- Shelf for the flight electronics of a drone, above its batteries. 200 a year.
- Datum: the craft's axis, x forward, z = 0 at the tops of four posts at x = ±35, y = ±78 mm, each with an M3 thread.
- Battery straps reach up to z = -2.5. A canopy above leaves a radius of about 109 mm at this height.
- On top go a flight controller, 46 x 70 mm, in the centre on soft foam; a receiver, 26 x 40 mm, at (56, 26); and a regulator, 28 x 42 mm, at (56, -26). All are taped on.
- An 8 mm mast with an M3 thread stands at (-30, 0) and carries a satellite receiver with compass. In all about 0.17 kg.
- Cables come up round the outside. Nothing magnetic near the compass.

The load is under 2 N, so a flat 2 mm plate is enough, and only a little height is free above the straps anyway. Phenolic laminate is not magnetic, does not conduct under the electronics, and routs cleanly from sheet.

I make it a disc of 184 mm. The posts lie 85.5 mm from the centre, so their screw holes keep 4.8 mm to the edge, and about 17 mm stays free to the canopy for the cables. The outer corners of receiver and regulator, at about 84 mm, still lie on the disc. Four 3.4 mm holes take the post screws and a fifth the mast's; the mast stands 3 mm clear of the controller. Two slots of 44 x 22 mm and two 28 mm holes open the areas that carry nothing.

The model, in CadQuery:

```python
"""Deck."""

import cadquery as cq

CLEAR = {3: 3.4, 4: 4.5, 5: 5.5, 6: 6.6}  # ISO 273 clearance holes
PLATE_T = 2
DECK_D = 184
DECK_POST_AT = (35, 78)
MAST_X = -30


def corners(x, y):
    return [(x, y), (x, -y), (-x, y), (-x, -y)]


DECK_SPOTS = corners(*DECK_POST_AT)

deck = (
    cq.Workplane("XY")
    .circle(DECK_D / 2)
    .pushPoints(DECK_SPOTS + [(MAST_X, 0)])
    .circle(CLEAR[3] / 2)
    .pushPoints([(0, 62), (0, -62)])
    .slot2D(44, 22)
    .pushPoints([(-54, 42), (-54, -42)])
    .circle(14)
    .extrude(PLATE_T)
)

result = deck
```
